- Two of these hold up the rear of a shelf in a bench chiller, one at each side; a bracket further forward is the third support.
- The shelf with tank, 3 L of liquid, pump and electrics comes to about 10 kg. Allow for all of it, 100 N, on one post.
- Datum: cabinet's middle, on top of the floor.
- Floor: M4 stud pointing up, 68.5 mm to the side.
- Shelf: underside 218.5 mm up, M4 stud pointing down directly above the floor's. The shelf's edge is 80 mm to the side.
- Room: on the left, a rubber compressor mount reaches 60 mm from the middle. The cabinet's walls are 104.8 mm from it.
- At 125.5 mm up, the right post holds a refrigerant drier by an M4 stud, and the left one a push-in cord tie for a 4 mm hole.
- Damp air, some vibration.
- 2,000 a year.

A folded strip does this job: upright in the middle, with a foot and a head turned the same way to meet the two studs. It is punched from 2 mm DX51D, whose zinc is protection enough in damp air.

- **Thickness.** The load enters 10.5 mm from the middle of the upright and bends it: 100 × 10.5/(36 × 2²/6) = 44 MPa beside the 4 mm hole. In 1 mm sheet it would be about 180 MPa, near yield. As a pin-ended strut the 40 × 2 mm strip buckles at about 1,150 N.
- **Foot and head.** Both are 18 mm long, with 5 mm holes 11.5 mm from the outer face. That face lines up with the shelf's edge, and the foot stays 2 mm clear of the compressor's mount.
- **One part for both sides.** All holes lie on the centreline, so the post only needs turning round. The same 4 mm hole takes the drier's stud on the right and the cord tie on the left.

CAD program (CadQuery, mm):

```python
"""Post, drawn as the right one.

The origin is on top of the floor, in line with the studs, at the upright's outer face:
80 mm to the right of the cabinet's middle.
"""

import cadquery as cq

FOOT_H = 20
BASE_T = 1.5
CLEAR = {3: 4, 4: 5}
SHELF_Z = 240
POST_W, POST_T, POST_FOOT, FOOT_HOLE = 40, 2, 18, 11.5  # under the shelf's rear end
FLOOR_Z = FOOT_H + BASE_T
DRIER_CLIP_H = 35
DRIER_STUD_Z = 112 + DRIER_CLIP_H

height = SHELF_Z - FLOOR_Z

# A standing strip, folded one way at its foot and at its head.
post = (
    cq.Workplane("XZ")
    .polyline([
        (0, 0),
        (0, height),
        (-POST_FOOT, height),
        (-POST_FOOT, height - POST_T),
        (-POST_T, height - POST_T),
        (-POST_T, POST_T),
        (-POST_FOOT, POST_T),
        (-POST_FOOT, 0),
    ])
    .close()
    .extrude(POST_W / 2, both=True)
)
post = post.edges("|Y").edges(">>X[-2]").fillet(POST_T)  # inside of the bends
post = post.edges("|Y").edges(">X").fillet(2 * POST_T)  # outside of the bends

# Holes for the studs of floor and shelf, and one for the drier's stud or the cord tie
post = post.faces(">Z").workplane(origin=(-FOOT_HOLE, 0, height)).hole(CLEAR[4])
post = post.faces(">X").workplane(origin=(0, 0, DRIER_STUD_Z - FLOOR_Z)).hole(4)

result = post
```
